An inverter board lies over the earthed steel floor of its box, solder side down. Its copper is connected to the mains and can reach about 620 V peak. I need a barrier on the floor, so that a dent or a loose wire strand can't join the two.

Measure from the floor's centre. The floor is flat over 190 x 78.2 mm, and bends begin beyond that. The board is 176 x 76 mm, and its underside is 9 mm above the floor. Four standoffs of 4.2 mm diameter rise at x = ±83, y = ±33, and two spacers of 5.4 mm at x = ±18, y = 22. The barrier goes in after they are fitted, and it must stay put when the box is shaken. The air inside is warm and dusty. Quantity: 3,000 a year.

A flat sheet is enough here, since the floor is flat and the standoffs already set the distance. Polyester film insulates far beyond 620 V at 0.5 mm, and at that thickness it also resists a sharp wire end and lies flat while it is glued down.

The outline is 178 x 77 mm. It reaches past the board by 1 mm at each end and 0.5 mm at each side, and stops 0.6 mm short of the floor's side bends, so its edges don't ride up.

All six holes are 6 mm. That gives 0.3 mm a side round the spacers and 0.9 mm round the standoffs, so the film drops over all of them at once. The corners are rounded to 2 mm. A steel-rule die cuts outline and holes in one stroke.

CAD program (CadQuery, mm):

```python
"""Insulating film."""

import cadquery as cq

SIDES = (1, -1)
POSTS = [(83 * i, 33 * j) for i in SIDES for j in SIDES]  # the board's four standoffs
FILM, FILM_HOLE, FILM_CORNER = (178, 77, 0.5), 6, 2
SINK_Y = 10
SINK_FOOT = (7, 17)
SINK_POSTS = [(x, SINK_Y + sum(SINK_FOOT) / 2) for x in (18, -18)]  # the two spacers, under the foot of the board's heat sink

result = (
    cq.Workplane("XY")
    .box(*FILM, centered=(True, True, False))
    .edges("|Z")
    .fillet(FILM_CORNER)
    .faces(">Z")
    .workplane(origin=(0, 0, 0))
    .pushPoints(POSTS + SINK_POSTS)
    .hole(FILM_HOLE)
)
```
